- Closes the battery bay in the belly of a toy tank. It must open only with a tool, and the fastener must stay on the door.
- Frame: x left, y rearward, z up; the belly is at z 56.
- Bay opening: x ±31, y −46 to −2. It holds a 60 g pack, pressed lightly down by foam.
- The bay's front wall has two slots centred on x ±18, each 6.6 wide, starting 1.6 above the belly.
- A brass M3 insert faces down at (0, 4), z 60.5. The recess below it is 8.1 wide and runs from y 0 to 10.3.
- Screw: M3 × 10 with 4 mm of thread and a 2.2 mm waist; a 5 mm push-on washer retains it.
- Opened for every charge. 50,000 a year.

Since the door is opened for every charge, I want one screw and no loose pieces. Two hooks hold the front edge and the captive screw holds the rear.

The plate is ABS, 1.6 mm thick, and laps 2 mm over the bay at the sides and rear. A tongue carries it on to the screw. Each hook is 6 mm wide and reaches 1.9 mm past the bay's front edge, so the door comes free after sliding back about 2 mm; the long recess round the screw gives it 2.5.

Round the screw stands a boss 7.6 mm across and 4.5 high. Its 5 mm bore grips the retaining washer and has room for the 4 mm of thread once that has left the insert. The plate's own hole is 3.2 mm.

The hooks project beyond the plate's front edge, so the mould can reach their undersides from below. It needs no slide.

The part in CadQuery (millimetres):

```python
"""Battery door."""

from math import radians, tan
import cadquery as cq

WALL = 1.6
PIN_DRAFT = 0.6
FLOOR_Z = 56
BAY = (-31, 31, -46, -2)
DOOR_SCREW = (0, 4)
DOOR_BOSS = (7.6, 4.5)
HOOK_X = 18
RETAINER_D = 5
SIDES = (1, -1)


def post(at, d, root, tip, lean=PIN_DRAFT):
    """A boss or core pin that is d across at its tip and thickens toward its root."""
    h = abs(tip - root)
    return cq.Workplane(
        obj=cq.Solid.makeCone(
            d / 2, d / 2 + h * tan(radians(lean)), h, cq.Vector(*at, tip), cq.Vector(0, 0, root - tip)
        )
    )


x0, x1, y0, y1 = BAY
floor = cq.Workplane("XY", origin=(0, 0, FLOOR_Z))

# the plate, and a tongue for the screw whose flanks run on into the plate
front, back = y0 + 0.3, y1 + 2
tongue_y = DOOR_SCREW[1] + 8
door = floor.center(0, (front + back) / 2).rect(2 * (x1 + 2), back - front).extrude(-WALL, taper=10)
tongue = (
    floor.polyline([(-14.5, back - tongue_y), (14.5, back - tongue_y), (5.5, tongue_y), (-5.5, tongue_y)])
    .close()
    .extrude(-WALL, taper=10)
)
door = door.union(tongue)

z = FLOOR_Z + WALL + 0.1
hook = [(y0 + 0.3, FLOOR_Z), (y0 + 0.3, z), (y0 - 1.9, z), (y0 - 1.9, z + 0.8), (y0 - 1.2, z + 1.3), (y0 + 1.8, z + 1.3), (y0 + 1.9, FLOOR_Z)]
for s in SIDES:
    door = door.union(cq.Workplane("YZ", origin=(s * HOOK_X - 3, 0, 0)).polyline(hook).close().extrude(6))

door = door.union(post(DOOR_SCREW, DOOR_BOSS[0], FLOOR_Z, FLOOR_Z + DOOR_BOSS[1]))  # the captive screw's thread drops into this
door = door.cut(post(DOOR_SCREW, RETAINER_D - 0.08, FLOOR_Z + DOOR_BOSS[1], FLOOR_Z))
door = door.cut(floor.moveTo(*DOOR_SCREW).circle(3.2 / 2).extrude(-WALL))

result = door
```
